Two leads, each up to 5 mm thick, leave the hollow shaft of a robot's hub motor. The motor rides on a swing arm that moves 7 degrees each way, and the leads must not flex where they leave the shaft. Design the piece that holds them to the arm.

Take the point of the arm's top face straight above the shaft's axis, midway across the arm, as datum. The arm is 16 wide there and has two M4 threads, 5.5 ahead of and behind the datum. The leads run upward past a point 45 inboard of the arm's middle and 12 above its top face, one 5.5 ahead of the datum and one 5.5 behind. They are held with ordinary cable ties. The load is only the leads' own pull.

We need 6,000 a year, for left and right arms.

A bent strip does this: a flat foot on the arm, and a tab standing up beside the leads. The load is small, so 2 mm DC01, cut by laser, bent once and zinc plated, is enough.

The tab's face stands 42.5 inboard of the arm's middle, so a 5 mm lead tied against it has its centre at 45. At 12 above the arm I leave two bars 7 wide, centred on the leads, with a 4 mm slot between them and an open notch at each outer edge. A tie goes round each bar and can't slide up or down. The tab ends 6 above the ties' line.

The foot has two 4.5 holes, 11 apart. The piece is 24 wide and symmetrical fore and aft, so turning it half round fits it to the other arm.

The part in FreeCAD (millimetres):

```python
"""Lead bracket. On top of the swing arm: both leads of the motor are tied to its tab, so that they don't flex at the shaft's mouth."""

import FreeCAD as App
import Part
from FreeCAD import Vector

SIDES = (-1, 1)  # ahead of and behind the datum
CLEAR = {3: 3.4, 4: 4.5, 5: 5.5, 6: 6.6, 8: 9}  # ISO 273 medium
TYRE_D = 172
ARM_X = 144
ARM_T = 16
ARM_TOP = 32
LEAD_D = 5
ARM_TIE = (99, 5.5, 130)
TIE_BAR, TIE_SLOT, TIE_RIM = 7, 4, 6
SHEET_T = 2
AXLE_Z = TYRE_D / 2


UP = Vector(0, 0, 1)


def folded(foot, web, top, half, thickness, radius):
    """A sheet that lies on z = 0 from x = foot to its web, and is folded up there."""
    inner, outer = web + thickness / 2, web - thickness / 2
    corners = [(foot, 0), (foot, thickness), (inner, thickness), (inner, top), (outer, top), (outer, 0)]
    points = [Vector(cx, -half, cz) for cx, cz in corners]
    sheet = Part.Face(Part.makePolygon(points + points[:1])).extrude(Vector(0, 2 * half, 0))
    for cx, cz, r in ((inner, thickness, radius), (outer, 0, radius + thickness)):
        bend = [e for e in sheet.Edges if e.CenterOfMass.distanceToPoint(Vector(cx, 0, cz)) < 0.01]
        sheet = sheet.makeFillet(r, bend)
    return sheet


x, y, z = ARM_TIE
web, tie_z, half = x + (LEAD_D + SHEET_T) / 2 - ARM_X, z - AXLE_Z - ARM_TOP, y + TIE_BAR / 2 + 3

bracket = folded(ARM_T / 2, web, tie_z + TIE_RIM, half, SHEET_T, SHEET_T)
corners = [e for e in bracket.Edges if isinstance(e.Curve, Part.Line) and abs(e.Length - SHEET_T) < 0.01]
bracket = bracket.makeFillet(2, corners)

cutters = []
for s in (-1, 0, 1):
    # the outer slots are open at the sides of the tab
    width = TIE_SLOT + 2 * abs(s)
    middle = s * (TIE_BAR + TIE_SLOT + 1)
    slot = Part.makeBox(2 * SHEET_T, width, TIE_SLOT, Vector(web - SHEET_T, middle - width / 2, tie_z - TIE_SLOT / 2))
    cutters.append(slot.makeFillet(1, [e for e in slot.Edges if e.BoundBox.XLength > SHEET_T]))
for s in SIDES:
    cutters.append(Part.makeCylinder(CLEAR[4] / 2, SHEET_T, Vector(0, s * y, 0), UP))
for cutter in cutters:
    bracket = bracket.cut(cutter)

result = bracket.removeSplitter()
Part.show(result)
```
